In a compact servo, one gear wheel has to turn above a fixed hood that covers the motor's pinion. Datum: the wheel's axis, z 0 level with the underside of the hood's roof, z up.

- Driven 5:1 by a hardened pinion: 10 teeth, module 0.3, 20°, shift +0.35, at 9.0 mm; teeth z -0.4 to 1.8.
- Hood: diameter 6 up to z 1.2, then 3.4 up to z 4.0.
- It carries a steel pinion whose 3.24 mm stub is pressed in from above. The stub ends at z 4.0, where it rests on the hood, and its shoulder is at z 6.1.
- A wheel passes above from z 6.5, and this one can lift 0.2 mm.
- The driving pinion's own wheel turns below, its top at z -0.4; it can lift to z -0.2.
- Above z 1.8, another pinion leaves a radius of 5.2 mm.
- Torque 0.12 N m at stall; about 470 rpm in free running; greased.
- Quantity: 50,000 a year.

The teeth must lie low and the press fit high, with a hood between them, so the wheel becomes a bell. It is turned from brass bar, its hollow cut in a second chucking, and then hobbed.

Fifty teeth give the 5:1 ratio. The face is 1.4 mm, which keeps the rim under the neighbouring pinion at z 1.8 when the wheel lifts. The tooth force is 0.12 / 0.0075 = 16 N, giving about 16 / (1.4 x 0.3 x 0.3) = 127 MPa at the root, so brass is enough.

The bell is 8.3 mm outside and 6.7 mm inside. That leaves a 0.8 mm wall, 0.35 mm round the hood and about 1 mm to the next pinion. Its roof is 2.0 mm thick, for a long grip on the stub in a 3.2 mm bore. The roof's underside is at z 4.1, so only the hard stub rubs on the hood.

The model, in FreeCAD:

```python
"""Second wheel. Bell-shaped: it covers the deck's hood."""

import math
import FreeCAD as App
import Part
from FreeCAD import Vector

DECK_Z = 25
LEAD_IN = 0.3
STAGES = [(0.3, 9, 51, 0.3), (0.3, 10, 50, 0.35), (0.4, 10, 35, 0.35), (0.4, 16, 41, 0.3)]
PRESSURE_ANGLE, BACKLASH = 20, 0.02  # each gear's teeth are this much thin, 0.45 degrees in all at the output, 0.85 with the gears' play on their pins; greased
WHEEL_FACE = [1, 1.4, 2.2, 4.4]
END_FLOAT, OUTPUT_FLOAT, RUN_GAP = 0.2, 0.1, 0.2
FIRST_Z = DECK_Z + RUN_GAP
SECOND_Z = FIRST_Z + WHEEL_FACE[0] + END_FLOAT + RUN_GAP
OUTPUT_Z = SECOND_Z + WHEEL_FACE[1] + END_FLOAT + RUN_GAP
THIRD_Z = OUTPUT_Z + WHEEL_FACE[3] + OUTPUT_FLOAT + RUN_GAP
WHEEL_Z = [FIRST_Z, SECOND_Z, THIRD_Z, OUTPUT_Z]  # underside of the wheel of each stage
STUB_D = [2.4, 3.2, 5]
BELL_D, BELL_ROOM, BELL_ROOF = 8.3, 6.7, 2  # second wheel
BELL_TOP_Z = THIRD_Z - END_FLOAT - RUN_GAP


def polar(r, angle):
    return Vector(r * math.cos(angle), r * math.sin(angle), 0)


def tip_d(module, teeth, shift):
    return module * (teeth + 2 + 2 * shift)


def wheel_of(stage):
    module, _, teeth, shift = STAGES[stage]
    return module, teeth, -shift


def gear_outline(module, teeth, shift):
    """Involute teeth, the first on +x."""
    alpha = math.radians(PRESSURE_ANGLE)
    pitch, tip = module * teeth / 2, tip_d(module, teeth, shift) / 2
    base, root = pitch * math.cos(alpha), tip - 2.25 * module
    involute = lambda a: math.tan(a) - a
    at_pitch = (module * (math.pi / 2 + 2 * shift * math.tan(alpha)) - BACKLASH) / (2 * pitch)
    half = lambda r: at_pitch + involute(alpha) - involute(math.acos(min(base / r, 1)))
    foot = root if base < root + 0.1 * module else base
    radii = foot, (foot + tip) / 2, tip
    step = 2 * math.pi / teeth
    edges = []
    for k in range(teeth):
        mid = k * step
        if foot > root:
            edges.append(Part.LineSegment(polar(root, mid - half(foot)), polar(foot, mid - half(foot))).toShape())
        edges.append(Part.Arc(*[polar(r, mid - half(r)) for r in radii]).toShape())
        edges.append(Part.Arc(polar(tip, mid - half(tip)), polar(tip, mid), polar(tip, mid + half(tip))).toShape())
        edges.append(Part.Arc(*[polar(r, mid + half(r)) for r in reversed(radii)]).toShape())
        if foot > root:
            edges.append(Part.LineSegment(polar(foot, mid + half(foot)), polar(root, mid + half(foot))).toShape())
        edges.append(Part.Arc(polar(root, mid + half(foot)), polar(root, mid + step / 2), polar(root, mid + step - half(foot))).toShape())
    return Part.Face(Part.Wire(edges))


top = BELL_TOP_Z - WHEEL_Z[1]
bell = Part.makeCylinder(BELL_D / 2, top)
bell = bell.makeChamfer(LEAD_IN, [e for e in bell.Edges if e.CenterOfMass.z > top - 0.01])

wheel = gear_outline(*wheel_of(1)).extrude(Vector(0, 0, WHEEL_FACE[1]))
wheel = wheel.fuse(bell).removeSplitter()
wheel = wheel.cut(Part.makeCylinder(BELL_ROOM / 2, top - BELL_ROOF))
wheel = wheel.cut(Part.makeCylinder(STUB_D[1] / 2, top))

result = wheel
Part.show(result)
```
